- Strain relief for two leads inside a slim actuator. It also has to connect their shields, folded back over the jackets, to the steel chassis.
- Datum: the chassis deck, 4 mm above the actuator's axis.
- Leads: 3 mm and 2.5 mm across, 3.5 mm either side of the centre. They lie in round beds whose axes are 0.25 mm above the deck.
- M1.6 threads in the deck, 7.2 mm either side of the centre; screw heads 3 mm across and 1.6 mm high.
- Everything, heads included, must clear a tube of 23 mm bore round the axis.
- Along the leads, up to 8 mm is free.
- Pulls on the leads come by hand, at 200 units a year.

Earthing needs bare metal on the shields, so the clamp is milled from 303 and screws down flat on the deck.

Two round grooves match the leads. Their axes lie 0.25 mm below the deck, while the beds' axes lie 0.25 mm above it. Closed, the two halves squeeze each jacket by 0.5 mm: 17% of the thicker lead and 20% of the thinner. The deck sets that squeeze, not the screw torque.

Over the leads the clamp is 2.6 mm high, which leaves 1.35 mm above the larger groove. At the screws it steps down to ears of 1.7 mm. At full height the screw heads would run into the tube; on the ears they clear it by at least 0.1 mm. The clamp is 5 mm long and 18.4 mm wide.

CAD program (build123d, mm):

```python
"""Cable clamp. Grips both jackets, and earths the shields that are folded back over them."""

from build123d import *

M1_6_CLEAR = 1.8
EXIT_PITCH = 7
SENSOR_CABLE_D, MOTOR_CABLE_D = 3, 2.5
EXITS = [(-EXIT_PITCH / 2, SENSOR_CABLE_D), (EXIT_PITCH / 2, MOTOR_CABLE_D)]
SQUEEZE = 0.25
CLAMP_W = 5
CLAMP_L = 18.4
CLAMP_H = 2.6
CLAMP_EAR = 1.7
CLAMP_HUMP = 11
CLAMP_SPAN = 14.4

with BuildPart() as clamp:
    with BuildSketch(Plane.YZ):
        Rectangle(CLAMP_L, CLAMP_EAR, align=(Align.CENTER, Align.MIN))
        Rectangle(CLAMP_HUMP, CLAMP_H, align=(Align.CENTER, Align.MIN))
        for y, d in EXITS:
            with Locations((y, -SQUEEZE)):
                Circle(d / 2, mode=Mode.SUBTRACT)
    extrude(amount=CLAMP_W / 2, both=True)
    with GridLocations(0, CLAMP_SPAN, 1, 2):
        Hole(M1_6_CLEAR / 2)

result = clamp.part
```
